Job: clamp a rubber floor lip to the inside of a robot vacuum's roller guard, evenly over its 139 mm length.

Datum is the roller's axis; distances run rearward and downward. The lip's flat foot is 1 mm thick and lies in a recess of the guard, between 9.7 and 10.7 mm down and from 19.9 to 28.7 mm back. It has four 3.8 mm holes, 26 mm back, at 21 and 63 mm to each side of the middle. The guard has a 2.4 mm clearance hole under each, with a screw seat 12.5 mm down.

You work from above the foot. The roller sweeps a 21 mm radius. The housing's rear wall is 28.9 mm back, and its air port begins 0.2 mm below the axis and must stay open.

If the lip snags on a rug, it pulls with up to 20 N in all. Dust and hair blow past constantly. 100,000 a year, one in each robot.

Rubber clamped at four points bulges between them unless the clamp is stiff. So this is a PC-ABS strip, 136 mm long, 7 mm wide and 2 mm thick, with a rib 1.6 mm thick standing 5.5 mm up along its front edge.

The rib's top ends 2.2 mm below the axis, under the air port. Its front face lies 21.5 mm back, which leaves about 0.7 mm to the roller's sweep. The rear edge is tighter still, 0.4 mm from the housing's wall, so the strip must be moulded straight and its gate trimmed flush.

Four spigots, 3.7 mm across and 1 mm high, pass through the lip's holes and bottom on the guard. They take a snag's pull, 5 N each if it spreads over the whole lip. A snag in one place can put nearly all 20 N on one spigot, about 2.4 MPa of shear over its 8.3 mm², which PC-ABS bears easily. They also stop the screws from crushing the rubber.

The spigots are as high as the foot is thick, so a flat underside would bottom with no squeeze at all and leave the lip loose. The strip therefore has a bead 0.3 mm high and 0.8 mm wide along its whole underside. Centred 22.3 mm back, right below the rib, it presses into the foot in front of the holes and squeezes the 1 mm of rubber there by 30 %.

Behind each spigot a 4.4 mm boss carries the pilot hole for a 2.2 x 6.5 mm thread-forming screw from below. About 4.7 mm of the screw is in the plastic. The strip is injection moulded, gated at its rear edge.

CAD program (CadQuery, mm):

```python
"""Holder that clamps the rubber lip. Drawn upside down: z runs downward, y rearward, and the roller's axis lies at y = 16, z = 52.8."""

import math
import cadquery as cq

DRAFT = 0.6
BELLY = 65
WALL = 2.5
FLOOR = BELLY - WALL
BLADE_SCREWS = (-63, -21, 21, 63)
BLADE_Y = 42
ST22 = (2.2, 4.2, 1.83, 1.7, 2.4)
BOSS_D = 4.4


def block(x0, x1, y0, y1, z0, z1, slope=0):
    """Extrudes from z0 to z1; it narrows on the way by the draft."""
    return (
        cq.Workplane("XY", origin=((x0 + x1) / 2, (y0 + y1) / 2, z0))
        .rect(x1 - x0, y1 - y0)
        .extrude(z1 - z0, taper=slope)
    )


def turned(points, x=0, y=0):
    """Revolves a profile in r and z about an upright axis."""
    return cq.Workplane("XZ", origin=(x, y, 0)).polyline(points).close().revolve(360, (0, 0), (0, 1))


def post(x, y, d, root, tip):
    """A drafted boss or core pin, d across at its tip."""
    return turned([(0, root), (d / 2 + abs(tip - root) * math.tan(math.radians(DRAFT)), root), (d / 2, tip), (0, tip)], x, y)


def pilot(x, y, screw, mouth, end):
    """The cored hole for a thread-forming screw, with its lead-in."""
    lead, taper = mouth + math.copysign(0.3, end - mouth), abs(end - mouth) / 2 * math.tan(math.radians(DRAFT))
    return turned([(0, mouth), (screw[3] / 2 + 0.25, mouth), (screw[3] / 2 + taper, lead), (screw[3] / 2 - taper, end), (0, end)], x, y)


result = (
    block(-68, 68, 37.5, 44.5, FLOOR - 2, FLOOR)
    .union(block(-68, 68, 37.5, 39.1, FLOOR - 2, 55, DRAFT))
    .union(block(-68, 68, 37.9, 38.7, FLOOR, FLOOR + 0.3, DRAFT))  # bead that squeezes the lip's foot
    .union(
        cq.Workplane("XY", origin=(0, BLADE_Y, FLOOR))
        .pushPoints([(x, 0) for x in BLADE_SCREWS])
        .circle(3.7 / 2)
        .extrude(1)
    )
)

for x in BLADE_SCREWS:
    result = result.union(post(x, BLADE_Y, BOSS_D, FLOOR - 1, 57.3))
    result = result.cut(pilot(x, BLADE_Y, ST22, FLOOR + 1, 58.2))
```
